- Job: the sliding half of a slip clutch in a walking toy. It takes torque from a gear and passes it to a driver on the same shaft. It must carry 30 mN m and slip below 90.
- Datum: shaft axis, z along it. The shaft is 4 mm across.
- Gear: flat face at z = 3.5 with six radial dogs toward the hub, 0.6 high, 26° wide, from radius 2.8 to 4.9, with 35° ramps.
- Driver: three fingers, 120° apart, 2.5 wide, from radius 3.95 to 5.2, standing from z = 0.4 to 2.6. Its inner sleeve ends at z = -1.55.
- Spring: 6.0 inside, 7.4 outside. It pushes toward the gear at z = 1.4 with 10 N, and 12 N when pushed back 0.6.
- Room: 11.5 mm in diameter.
- Greased, indoors. 200,000 a year.

The hub must slide freely under torque, or the clutch locks. So its bore is round, 4.18 at the tight end, and carries no torque. Three notches 2.7 wide in the rim take the driver's fingers at a mean radius of 4.6, where the force, and with it the friction, is least.

Three dogs, matching the gear's, stand between the notches. Six would land on them. At a friction of 0.2, 12 N at a mean radius of 3.85 on a 35° ramp gives 12 × 3.85 × tan 46° = 48 mN m, and finger drag lifts that to about 60, inside the window.

The flange is 10.4 across and 1.5 thick. A sleeve of 5.8 centres the spring and ends at z = -0.6, which leaves 0.35 to the driver after the 0.6 of lift.

Acetal slides well on steel and nylon. It is moulded with a straight pull, parted at the flange's spring side.

The model, in CadQuery:

```python
"""Clutch hub. Its round bore carries no torque: the dogs take that from the gear, and the notches in its rim pass it to the driver."""

from math import radians, tan
import cadquery as cq

GEAR_Z = 3.5
SHAFT_D = 4
DOG_H = 0.6
DOG_RAMP = 35
DOG_ARC = 26
DOG_R = (2.8, 4.9)
CLUTCH_D, CLUTCH_Z, CLUTCH_SLEEVE_D, CLUTCH_CUP_D = 10.4, 1.4, 5.8, 7.9
CLUTCH_FINGERS, CLUTCH_FINGER_W, DRIVER_Z = 3, 2.5, (-3.95, -1.55, 0.4, 2.6)


def dog_section(r, z):
    """The corners (y, z) of a dog at radius r."""
    run = DOG_H / 2 / tan(radians(DOG_RAMP))
    half = r * tan(radians(DOG_ARC / 2))
    return [(-half - run, z), (-half + run, z + DOG_H), (half - run, z + DOG_H), (half + run, z)]


def dog(z):
    """A radial ridge, whose ramps ride over its mate."""
    return (
        cq.Workplane("YZ", origin=(DOG_R[0], 0, 0))
        .polyline(dog_section(DOG_R[0], z)).close()
        .workplane(offset=DOG_R[1] - DOG_R[0])
        .polyline(dog_section(DOG_R[1], z)).close()
        .loft(ruled=True)
    )


def clutch_fingers(z0, z1, play=0.0):
    """They stand between the hub's dogs."""
    x0, x1 = CLUTCH_CUP_D / 2 - 0.3, CLUTCH_D
    return (
        cq.Workplane("XY", origin=(0, 0, z0))
        .polarArray((x0 + x1) / 2, DOG_ARC + 180 / CLUTCH_FINGERS, 360, CLUTCH_FINGERS)
        .rect(x1 - x0, CLUTCH_FINGER_W + play)
        .extrude(z1 - z0)
    )


def bore_r(z):
    """The bore widens from the gear toward the foot."""
    return (SHAFT_D + 0.18) / 2 + (GEAR_Z - z) * tan(radians(0.55))


r, foot = CLUTCH_SLEEVE_D / 2, DRIVER_Z[1] + DOG_H + 0.35
top = GEAR_Z - DOG_H

hub = (
    cq.Workplane("XZ")
    .polyline([
        (bore_r(foot), foot),
        (r - 0.05, foot),
        (r, CLUTCH_Z),
        (CLUTCH_D / 2, CLUTCH_Z),
        (CLUTCH_D / 2, top),
        (bore_r(top), top),
    ])
    .close()
    .revolve(360, (0, 0, 0), (0, 1, 0))
)

for k in range(CLUTCH_FINGERS):
    hub = hub.union(dog(top).rotate((0, 0, 0), (0, 0, 1), DOG_ARC + k * 360 / CLUTCH_FINGERS))

result = hub.cut(clutch_fingers(CLUTCH_Z - 0.1, GEAR_Z, 0.2))
```
